We need the plate between a robot's last reducer and its tools, 400 a year.

Heights count from the reducer's output face, angles from the plate's own zero. The output is a 150 mm disc, 7 mm proud of its case, with a 65 mm bore. On a 104 mm circle it has twelve places from 15° on: a 6 mm pin at 15°, and eleven M8 threads. Tools bring twelve M12 screws on a 125 mm circle from 0°, an 80 mm spigot 6 mm high, and a 10 mm pin at 15° on that circle. Cables pass through the middle and need 50 mm.

A 6 mm zeroing pin with a 6 mm shank is pressed in radially at -90°. Its seat is 80 mm from the axis and 9 mm in front of the output face.

The load is 180 kg, with up to 3 kNm of tilting and 2.1 kNm of twist. Tools are changed often. IP65 surroundings.

Frequent tool changes wear threads and pilots, so the plate is turned from 42CrMo4. The zeroing pin's seat sets the outside at 160 mm.

The plate is 22 mm thick. That gives the M12 threads 1.8 diameters, and lets the M8 heads sit in bores 10 mm deep with 12 mm of steel under them. At 3 kNm the most loaded tool screw sees 4 x 3000 / (12 x 0.125) = 8 kN, well under its preload.

On the back a 4 mm rim fits over the 150 mm output disc and centres the plate. The disc stands 7 mm proud, so the rim clears the case by 3. On the front an 80 mm recess, 8 deep, takes the tools' 6 mm spigot without bottoming. The bore is 60 mm. The two pin holes share the 15° line from opposite faces, 10.5 mm apart, so they do not meet.

The model, in OpenSCAD:

```openscad
// Tool flange. z = 0 is the face that the tools meet, and z points to the reducer, whose output face lies at z = 22. Angles run counterclockwise from x, seen from the reducer.

$fn = 96;
eps = 0.01;

LEAD_IN = 1;
PILOT_PLAY = 0.06;
PILOT_DEEP = 8;
DRILL_POINT = 140;
CLEAR = 9;      // M8, ISO 273
CAP_HEAD = 13;  // M8, ISO 4762
A6_ZERO = [-9, -90];  // height over the reducer's output face, angle
GAUGE_PIN = [6, 6];   // diameter, depth

// reducer: hub diameter, output bolts and dowel
A6_GEAR_HUB = 150;
A6_GEAR_OUT = [12, 8, 104];  // count, m, circle
A6_GEAR_DOWEL = 6;

TOOL_FLANGE = [60, 160, 22];  // bore, d, wide
TOOL_PILOT = 80;
TOOL_BOLTS = [12, 12, 125];   // count, m, circle
TOOL_PIN = 10;
FLANGE_RIM = 4;

thick = TOOL_FLANGE[2];

// A place on a bolt circle, so many pitches off the x axis.
module on_circle(bolts, pitches) {
    rotate([0, 0, pitches * 360 / bolts[0]])
        translate([bolts[2] / 2, 0, 0])
            children();
}

// A reamed hole that goes down from z = 0, with the drill's point at its end.
module reamed(d, depth, chip_room = 2, point = DRILL_POINT) {
    drill = d - 0.25;
    deep = depth + chip_room;
    rotate_extrude()
        polygon([
            [0, -deep - drill / 2 / tan(point / 2)],
            [drill / 2, -deep],
            if (chip_room > 0) [drill / 2, -depth],
            [d / 2, -depth],
            [d / 2, eps],
            [0, eps]
        ]);
}

module tool_flange_profile() {
    bore = TOOL_FLANGE[0] / 2;
    r = TOOL_FLANGE[1] / 2;
    rim = thick + FLANGE_RIM;
    hub = (A6_GEAR_HUB + PILOT_PLAY) / 2;
    pilot = TOOL_PILOT / 2;
    polygon([
        [r - 1, 0], [r, 1], [r, rim - 1], [r - 1, rim],
        [hub + 0.5, rim], [hub, rim - 0.5], [hub, thick], [bore, thick],
        [bore, PILOT_DEEP], [pilot, PILOT_DEEP], [pilot, LEAD_IN], [pilot + LEAD_IN, 0]
    ]);
}

module tool_face_cuts() {
    // carrier screws and their heads
    for (k = [1 : A6_GEAR_OUT[0] - 1])
        on_circle(A6_GEAR_OUT, k + 0.5)
            translate([0, 0, -eps]) {
                cylinder(d = CAP_HEAD + 1, h = A6_GEAR_OUT[1] + 2 + eps);
                cylinder(d = CLEAR, h = thick + 2 * eps);
            }

    // tool screws
    for (k = [0 : TOOL_BOLTS[0] - 1])
        on_circle(TOOL_BOLTS, k)
            translate([0, 0, -eps])
                cylinder(d = TOOL_BOLTS[1], h = thick + 2 * eps);

    // tool pin
    on_circle(TOOL_BOLTS, 0.5)
        mirror([0, 0, 1])
            reamed(TOOL_PIN, TOOL_PIN + 1);
}

module back_cuts() {
    // carrier dowel
    translate([0, 0, thick])
        on_circle(A6_GEAR_OUT, 0.5)
            reamed(A6_GEAR_DOWEL, A6_GEAR_DOWEL + 1);
}

module rim_pin_hole() {
    // gauge pin
    rotate([0, 0, A6_ZERO[1]])
        translate([TOOL_FLANGE[1] / 2, 0, thick + A6_ZERO[0]])
            rotate([0, 90, 0])
                reamed(GAUGE_PIN[0], GAUGE_PIN[1] + 0.5, chip_room = 0, point = 118);
}

difference() {
    rotate_extrude($fn = 360) tool_flange_profile();
    tool_face_cuts();
    back_cuts();
    rim_pin_hole();
}
```
